A wooden helicopter blade folds by hand, 90° either way, on an 8 mm steel shoulder bolt, and this bush lines the hole in its root. The root is 15.9 mm thick between fork cheeks 16 mm apart, made of 13.7 mm of spruce with a bonded 1 mm aluminium plate on each face, its end rounded to 20 mm about the bolt's axis; the hole will be bored to suit the bush. In flight the blade pulls along its length with 3.7 kN, spray mist gets into the joint, and 600 bushes a year are needed.

The bolt alone would press on the spruce with 3,700 / (8 × 13.7) = 34 MPa, close to what the wood stands along its grain. A bush about 12 mm across brings that down to 23 MPa, even before the plates take their share, and still leaves 14 mm of root beyond the hole.

I turn it from brass bar: it runs on the steel bolt without seizing and does not rust in the spray. The bore is reamed to 8 mm for a close fit, so the blade has little play in line.

The outside is 11.9 mm, which leaves 0.05 mm all round for glue in a 12 mm hole. At 15.9 mm long it ends flush with the plates, so the cheeks can still close on them and hold the fold by friction. Small chamfers at both ends help it into the hole.

The part in FreeCAD (millimetres):

```python
"""Blade bush."""

import FreeCAD as App
import Part
from FreeCAD import Vector

GRIP_BOLT = 8
ROOT_T = 15.9
BUSH_D = 12
BOND = 0.1

inside = GRIP_BOLT
outside = BUSH_D - BOND
length = ROOT_T
edge = 0.3

part = Part.makeCylinder(outside / 2, length)
part = part.makeChamfer(edge, [e for e in part.Edges if isinstance(e.Curve, Part.Circle)])
part = part.cut(Part.makeCylinder(inside / 2, length + 2, Vector(0, 0, -1)))

result = part
Part.show(result)
```
